We need an end stop for a linear carriage. It sits on the inner face of the axis's end block, and 1,200 are wanted a year.

Measure from the block's inner top edge, at mid-width. The block is 46 mm wide. Its face has two blind holes, 3.5 mm in diameter and 6.5 mm deep, 5 mm either side of the middle and 3.9 mm down. From 7.8 mm down the face is open for a belt, whose back runs 8.9 mm below the edge.

The striker is a flat metal toe 18 mm wide, from 3.2 to 9 mm below the edge. Parts beside it stand 1 mm further forward, or up to 4 mm once the belt's tensioner has drawn the toe back, and must not reach the block. Contact may begin at most 12 mm from the face. Tool plates pass 8 mm above the block.

The worst blow is 9 kg at 0.5 m/s, about 1.1 J. The user must be able to replace the stop by hand.

A 1.1 J blow has to be absorbed within 6.5 mm (the nose's 10.5 mm, less the 4 mm by which the parts beside the toe may lead it), by a piece that is pushed in by hand. Polyurethane is tough and springy, and at this volume it is moulded.

The nose is solid, 10.5 mm thick and 19 mm wide. It reaches 7.5 mm down, so it rests wholly on the block's solid face and clears the belt by 1.4 mm. The toe overlaps only about the lowest 4 mm of it, so wear there needs testing. At a modulus of about 20 MPa, usual for 85 Shore A, those 18 x 4 mm have a stiffness of 20 x 72 / 10.5 = 137 N/mm and give about 4 mm under the blow, which leaves the parts beside the toe some 2.5 mm off the block.

Two 3.8 mm pegs press into the 3.5 mm holes. They lie along the travel, so each blow drives them home. Their 5 mm length leaves 1.5 mm free at the bottom of the hole, and tapered tips start them. A 4 mm pad laps over the block's top, inside the 8 mm limit.

The mould parts at the back of the nose. Nose and pad have 1 degree of draft away from that plane, and the pegs lie along the pull, so nothing is undercut.

The part in build123d (millimetres):

```python
"""Bumper. A pad on the block's top, and a solid nose that is pegged to its face. Origin: the block's inner top edge."""

from build123d import *

EDGE = 0.4  # lead-in at the pegs' tips, off the radius
BUMPER_L, BUMPER_W, BUMPER_UP, BUMPER_DOWN = 21, 19, 4, 7.5
PEG_Y, PEG_Z, PEG_D, PEG_L = 5, -3.9, 3.8, 5  # two pegs behind the nose, which each blow drives home
DRAFT = 1
UP = (Align.CENTER, Align.CENTER, Align.MIN)
DOWN = (Align.CENTER, Align.CENTER, Align.MAX)


def pair(y, z):
    return [(y, z), (-y, z)]


with BuildPart() as bumper:
    for way, high in ((-1, BUMPER_UP + BUMPER_DOWN), (1, BUMPER_UP)):
        with BuildSketch(Plane.YZ), Locations((0, BUMPER_UP)):
            RectangleRounded(BUMPER_W, high, 0.8, align=(Align.CENTER, Align.MAX))
        extrude(amount=BUMPER_L / 2, dir=(way, 0, 0), taper=DRAFT)
    with Locations(Plane.YZ), Locations(*pair(PEG_Y, PEG_Z)):
        Cylinder(PEG_D / 2, PEG_L - 1, align=UP)
        with Locations((0, 0, PEG_L)):
            Cone(PEG_D / 2, PEG_D / 2 - EDGE, 1, align=DOWN)

result = bumper.part
```
